Close the open side of a small four-stage gearbox and carry the outer ends of its shafts. Two go into each toy: 200,000 a year.

Datum: the axle's axis and the case's rim; z points outward, in mm.
- Axle: 2 across, turning at 380 rpm. Its gear hub ends at z -0.15, and the wheel's hub starts at z 1.8.
- Three fixed pins, 1 across, end at z 0.8. They stand at (6.47, 2.10), (11.28, 6.91) and (6.47, 11.72). Their gears end at z -0.60, -2.50 and -4.40 and need 0.15 of end float.
- The case's mouth has radii of 5.75 round the axle and the last two pins, and 3.6 round the motor at (12.04, 15.62). Its wall is 1 thick.
- Screw bosses at (-4, 6.8) and (14, -0.6) end at z -1, in corners of radius 2. They take 1.7 x 6 tapping screws, whose heads are 3.2 across and 1.4 high.
- The tyre turns at z 2.7.

Tooth force reaches 3.3 N. The wheel loads the axle with another 1.7 N at z 4.2, from the toy's weight and suction. Nobody adjusts anything at assembly.

Every bearing place has to come out of the mould, since nothing is set by hand. Acetal suits that: the axle can run straight in it, with no bushes to buy.

The cover is a plate 1 mm thick that follows the case's outline. Two pads, 3.9 mm across and 1 mm deep, drop into the screw corners and locate it. Three bosses reach inward by 0.45, 2.35 and 4.25 mm, so each stops 0.15 mm short of its gear and sets that gear's float. Their bores are 1.04 mm and closed at the outer end, which shuts the pins in.

The axle's bore is 2.1 mm and gets 1.65 mm of length from a boss on the outside. That boss ends 0.15 mm before the wheel's hub. The screw heads are sunk 0.3 mm into the plate, which gives them more room to the tyre. One core carries the pins for all four bores, which keeps them true to each other.

The model, in CadQuery:

```python
"""Gearbox cover. Here z = 0 is the outside of the case's floor; the case's rim, from which the brief measures, lies at z = 9.4 (CASE_DEEP)."""

import math
import cadquery as cq

DRAFT = 1
FREE = 1.9
BOSS = 3.5
LEAD_IN = 0.35
AXLE_D = 2
CASE_FLOOR = 1
CASE_WALL = 1
CASE_DEEP = 9.4
GEAR_ROOM = 5.75
MODULE = 0.4
PINION_TEETH = 8
WHEEL_TEETH = 26
CENTRES = MODULE * (PINION_TEETH + WHEEL_TEETH) / 2
TRAIN_TURNS = (18, 45, 135, 35)  # headings from the axle to the third, second and first gear and to the motor
SHAFTS = [(sum(CENTRES * math.cos(math.radians(a)) for a in TRAIN_TURNS[:k]), sum(CENTRES * math.sin(math.radians(a)) for a in TRAIN_TURNS[:k]))
          for k in range(5)]
FACE, PINION_FACE, GEAR_STEP, FIRST_GEAR_Z, END_FLOAT = 1.4, 2.1, 1.9, 1.5, 0.15  # neighbouring wheels stand 0.5 apart, and 0.2 at the worst
GEAR_ZS = [FIRST_GEAR_Z + (3 - k) * GEAR_STEP for k in range(4)]  # the underside of the wheel on each shaft
THRUST_D = 2.8
PIN_D = 1
PIN_LONG = 10
PIN_CAP = 0.85
PIN_PLAY = 0.04
BORE_PLAY = 0.1
CASE_SCREWS, COVER_SINK = [(-4, 6.8), (14, -0.6)], 0.3  # the heads are sunk clear of the tyre


def peg(d, z0, z1, at=(0, 0), draft=DRAFT):
    """A round boss or hole, d across at z0, that narrows toward z1."""
    long = abs(z1 - z0)
    return cq.Workplane(obj=cq.Solid.makeCone(
        d / 2, d / 2 - long * math.tan(math.radians(draft)), long,
        cq.Vector(*at, z0), cq.Vector(0, 0, math.copysign(1, z1 - z0))))


def band(circles, grow, z0, z1):
    """A plate with the outline that a band takes round circles (x, y, radius), which are listed anticlockwise."""
    ways = []
    for (x, y, r), (u, v, s) in zip(circles, circles[1:] + circles[:1]):
        ways.append(math.atan2(v - y, u - x) - math.acos((r - s) / math.hypot(u - x, v - y)))

    def spot(c, a):
        return c[0] + (c[2] + grow) * math.cos(a), c[1] + (c[2] + grow) * math.sin(a)

    outline = cq.Workplane("XY", origin=(0, 0, z0)).moveTo(*spot(circles[0], ways[-1]))
    for c, after, a, b in zip(circles, circles[1:] + circles[:1], ways[-1:] + ways[:-1], ways):
        outline = outline.threePointArc(spot(c, a + (b - a) % math.tau / 2), spot(c, b)).lineTo(*spot(after, b))
    return outline.close().extrude(z1 - z0)


def post(d, z0, z1, at=(0, 0)):
    """A drafted boss that is d across at its free end z1."""
    return peg(d + 2 * abs(z1 - z0) * math.tan(math.radians(DRAFT)), z0, z1, at)


def bore(d, z0, z1, at=(0, 0)):
    """A straight bore for a shaft, up from its mouth z0, with a lead-in."""
    long = z1 - z0
    return (
        cq.Workplane("XZ")
        .polyline([(0, -0.1), (d / 2 + LEAD_IN, -0.1), (d / 2, 0.25), (d / 2, long), (0, long)])
        .close()
        .revolve(360, (0, 0), (0, 1))
        .translate((*at, z0))
    )


CASE = [(*SHAFTS[0], GEAR_ROOM), (*CASE_SCREWS[1], BOSS / 2 + 0.25), (*SHAFTS[2], GEAR_ROOM), (*SHAFTS[4], 3.6), (*SHAFTS[3], GEAR_ROOM),
        (*CASE_SCREWS[0], BOSS / 2 + 0.25)]
PIN_Z = (CASE_FLOOR + CASE_DEEP - PIN_LONG) / 2
SEATS = {k: GEAR_ZS[k] + FACE + PINION_FACE + END_FLOAT for k in (1, 2, 3)}  # the end of the cover's boss at each pin
TOP = PIN_Z + PIN_LONG + PIN_CAP

# The bosses stand outside to TOP and inside up to the gears
bosses = [post(PIN_D + 1.8, CASE_DEEP + 0.5, TOP, at) for at in SHAFTS[1:4]]
bosses.append(post(AXLE_D + 2, CASE_DEEP + 0.5, TOP))
bosses += [post(THRUST_D, CASE_DEEP + 0.5, end, SHAFTS[k]) for k, end in SEATS.items()]
pads = [peg(BOSS + 0.4, CASE_DEEP, CASE_DEEP - 1, at, 2) for at in CASE_SCREWS]  # the two pads locate it in the case

bores = [bore(PIN_D + PIN_PLAY, end, TOP - 0.8, SHAFTS[k]) for k, end in SEATS.items()]
bores.append(bore(AXLE_D + BORE_PLAY, CASE_DEEP, TOP + 1))
screw_holes = cq.Workplane("XY").pushPoints(CASE_SCREWS).circle(FREE / 2).extrude(12)
sinks = [post(BOSS, 12, CASE_DEEP + CASE_WALL - COVER_SINK, at) for at in CASE_SCREWS]

cover = band(CASE, CASE_WALL, CASE_DEEP, CASE_DEEP + CASE_WALL)
for boss in bosses + pads:
    cover = cover.union(boss)
for hole in [*bores, screw_holes, *sinks]:
    cover = cover.cut(hole)

result = cover
```
